Customers bolt their tools to this part, so its front must follow ISO 9409-1-160-6-M10: six M10 threads on a 160 mm circle, a 100 mm centring bore and a 10 mm pin hole on the same circle.

Its back mounts on a reducer output. Take that output's face as datum, positive toward the tool. The output is 124 mm across and has twelve M10 threads, 20 mm deep, on a 78 mm circle. The stationary reducer case round it ends at −6 mm. The tool face must lie at +26 mm. A zeroing feeler looks for a conical notch in the rim at +3 mm, at a radius of 100 mm, in line with the pin hole.

The load is 150 kg, with 2 kN m of peak torque. Tools are changed often, in dust. We make 400 cells a year, with one of these in each.

Frequent tool changes wear threads and centring bore, which rules out aluminium. The flange is turned from C45 bar, drilled and reamed in a jig, and blackened.

It is a disc of 200 mm diameter, 30 mm thick at the rim. A 4 mm recess in the back centres it on the 124 mm output, and the rim still clears the reducer's fixed case by 2 mm. The 100 mm bore is 8 mm deep and leaves an 18 mm web.

Twelve M10 screws hold that web. At 2 kN m each must transmit 2000 / 0.039 / 12 = 4.3 kN by friction. Their heads are sunk 10.5 mm below the bore's floor, so any tool spigot can enter fully; 7.5 mm of steel remains under them. The tool threads are 18 mm deep. Recess and bore are both turned, so that the tool runs true to the reducer.

The part in CadQuery (millimetres):

```python
"""Tool flange. z runs toward the tool from the back of the rim, so the reducer output's face, the brief's datum, lies at z = 4."""

import math
import cadquery as cq

FLANGE_X = 230
PITCH = {10: 1.5}
CLEAR = {10: 11}
CARRIER = 124
FLANGE_D = 200
A6_GAUGE_X = 207
FLANGE_T, FLANGE_BORE = 30, 100


def cutter(d, depth, pilot_d=None, pilot_depth=None, point=140):
    """What one hole takes away, at the origin: a bore, then the pointed end of its drill."""
    pilot_d, pilot_depth = pilot_d or d, pilot_depth or depth
    tip = pilot_depth + pilot_d / 2 / math.tan(math.radians(point / 2))
    profile = cq.Workplane("XZ").moveTo(0, 0.2).lineTo(d / 2, 0.2).lineTo(d / 2, -depth)
    if pilot_d != d:
        profile = profile.lineTo(pilot_d / 2, -depth).lineTo(pilot_d / 2, -pilot_depth)
    return profile.lineTo(0, -tip).close().revolve(360, (0, 0, 0), (0, 1, 0)).val()


top = cq.Workplane("XY", origin=(0, 0, FLANGE_T))
web = cq.Workplane("XY", origin=(0, 0, FLANGE_T - 8))

piece = (
    cq.Workplane("XY")
    .circle(FLANGE_D / 2)
    .extrude(FLANGE_T)
    .cut(cq.Workplane("XY").circle(CARRIER / 2).extrude(4))
    .cut(web.circle(FLANGE_BORE / 2).extrude(8))
    .faces("<Z or >Z")
    .edges()
    .chamfer(1)
)

# tool screws
tool_screw = cutter(10, 18, 10 - PITCH[10], 18 + 2 * PITCH[10])
piece = (
    piece.copyWorkplane(top)
    .polarArray(80, 30, 360, 6)
    .cutEach(lambda loc: tool_screw.moved(loc), True)
)

# pin
pin = cutter(10, 12, 10 - 0.15, 12 + 1)
piece = (
    piece.copyWorkplane(top)
    .pushPoints([(80, 0)])
    .cutEach(lambda loc: pin.moved(loc), True)
)

# screws and screw heads
piece = (
    piece.copyWorkplane(web)
    .polarArray(39, 0, 360, 12)
    .cboreHole(CLEAR[10], 17.5, 10.5)
)

# A6 notch: the conical reference notch, which lies under the feeler when the flange's axis stands at zero
notch = cutter(6, 0.3)
piece = (
    piece.copyWorkplane(cq.Workplane("YZ", origin=(FLANGE_D / 2, 0, A6_GAUGE_X - FLANGE_X + FLANGE_T)))
    .pushPoints([(0, 0)])
    .cutEach(lambda loc: notch.moved(loc), True)
)

result = piece
```
